Two strap buckles on an equipment case need a flexible anchor each, so that they can lift and lie in line with the strap that they tighten.

- Buckle: a 50 mm ladder lock with a 4 mm bar, 51.5 mm clear between its sides.
- Case: a flat sheet wall with two M4 threads, 25 mm apart across the pull and 22 mm from the bar. Washers are 12 mm across.
- Room: 37 mm from the bar to the next fitting on the case.
- Load: a 20 kg pack, 200 N along the strap.
- Outdoor use.
- Needed: 80 a year.

A short loop of webbing does this without a hinge. The 2 mm cloth passes round the buckle's bar and comes back on itself, and the two screws go through both plies. Neither end can pull out, even if the stitching wears. The four hole edges share the pull, each over the 4 mm width of its screw: 200 / (4 × 4 × 2) = 6.3 MPa.

At the bar the loop is 50 mm wide and fits between the buckle's sides. The ply against the case widens to 66 mm at its free end. The extra width carries none of the pull, which enters the wall at the two screws; plain 50 mm webbing would hold as well.

Both ends run 11 mm past the 4.5 mm holes. That covers the washers, which need 6 mm, and keeps the tab to 33 mm from the bar.

It is cut and sewn, with no tooling.

The part in build123d (millimetres):

```python
"""Buckle tab. Doubled round a buckle's bar; both plies are screwed to the case, on which the lower one spreads out"""

from build123d import *

CLEAR = {3: 3.4, 4: 4.5, 5: 5.5, 6: 6.6, 8: 9, 12: 12.5}
STRAP_T = 2
BEND_R = 3
PLY = 2.2
LOAD_STRAPS = {"upper": (50, 410, 360), "lower": (38, 255, 204)}  # width, height at the front and at the back
TAB_REACH = 22
TAB_END = 11
TAB_Z = [LOAD_STRAPS["upper"][2] + s * LOAD_STRAPS["upper"][0] / 4 for s in (-1, 1)]
ADD = Mode.ADD
CUT = Mode.SUBTRACT
X, Y, Z = Vector(1, 0, 0), Vector(0, 1, 0), Vector(0, 0, 1)
ACROSS = {"x": Plane.YZ, "y": Plane.XZ, "z": Plane.XY}


def corner(before, point, after):
    """The circle (u, v, radius) that rounds a corner; its radius is negative in a right turn."""
    at, r = Vector(*point[:2]), point[2] if len(point) > 2 else 0
    a, b = (Vector(*before[:2]) - at).normalized(), (Vector(*after[:2]) - at).normalized()
    centre = at + (a + b) * (r / a.cross(b).length) if r else at
    return centre.X, centre.Y, r if b.cross(a).Z > 0 else -r


def disc(d, u=0, v=0):
    return Face(Wire.make_circle(d / 2, Plane((u, v, 0))))


def prism(sketch, axis, start, end, mode=ADD):
    """Extrudes a sketch along x (it lies in y, z), y (in x, z) or z (in x, y)."""
    way = {"x": X, "y": Y, "z": Z}[axis]
    extrude(Pos(way * start) * (ACROSS[axis] * sketch), amount=end - start, dir=way, mode=mode)


def band(path, thickness, edges):
    """Sheet or webbing bent along a path (x, y, radius of its middle). edges: its width along z, or (low, high) at each point of the path."""
    edges = edges if isinstance(edges, list) else [(-edges / 2, edges / 2)] * len(path)
    start, parts = Vector(*path[0][:2]), []
    for k in range(1, len(path)):
        end = Vector(*path[k][:2])
        way = (end - start).normalized()
        left, (low, high), bent = Z.cross(way), edges[k], k < len(path) - 1 and len(path[k]) > 2
        if bent:
            u, v, r = corner(*path[k - 1:k + 2])
            turn = way.get_angle(Vector(*path[k + 1][:2]) - end) * (1 if r > 0 else -1)
            end, hinge = Vector(u, v) - left * r, Axis((u, v, 0), Z if r > 0 else -Z)
            section = [end + left * (s * thickness / 2) + Z * z for s, z in ((-1, low), (1, low), (1, high), (-1, high))]
            parts.append(Solid.revolve(Face(Wire.make_polygon(section)), abs(turn), hinge))
        flat = [start + Z * edges[k - 1][0], end + Z * low, end + Z * high, start + Z * edges[k - 1][1]]
        if (end - start).length > 1e-6:
            parts.append(Solid.extrude(Face(Wire.make_polygon([p - left * (thickness / 2) for p in flat])), left * thickness))
        start = Vector(u, v) + (end - Vector(u, v)).rotate(Axis.Z, turn) if bent else end
    return parts[0].fuse(*parts[1:]).clean() if parts[1:] else parts[0]


def doubled(bar, way, tail, side=1):
    """The end of a path that runs along way to a buckle's bar, round it, and back on itself, on its right or (side -1) its left."""
    way = Vector(*way).normalized()
    turn_back = [(BEND_R, 0, BEND_R), (BEND_R, 2 * BEND_R, BEND_R), (-4, 2 * BEND_R, BEND_R), (-9, PLY, BEND_R), (-tail, PLY)]
    return [(*tuple(Vector(*bar) + way * u + way.cross(Z) * (side * w))[:2], *r) for u, w, *r in turn_back]


def about(middles, width):
    return [(z - width / 2, z + width / 2) for z in middles]


length, (width, _, level) = TAB_REACH + TAB_END, LOAD_STRAPS["upper"]
with BuildPart() as tab:
    add(band([(0, length), *doubled((0, 0), -Y, length, -1)], STRAP_T, about([0], width + 16) + about([0] * 5, width)))
    for z in TAB_Z:
        prism(disc(CLEAR[4], TAB_REACH, z - level), "x", -STRAP_T, PLY + STRAP_T, CUT)

result = tab.part
```
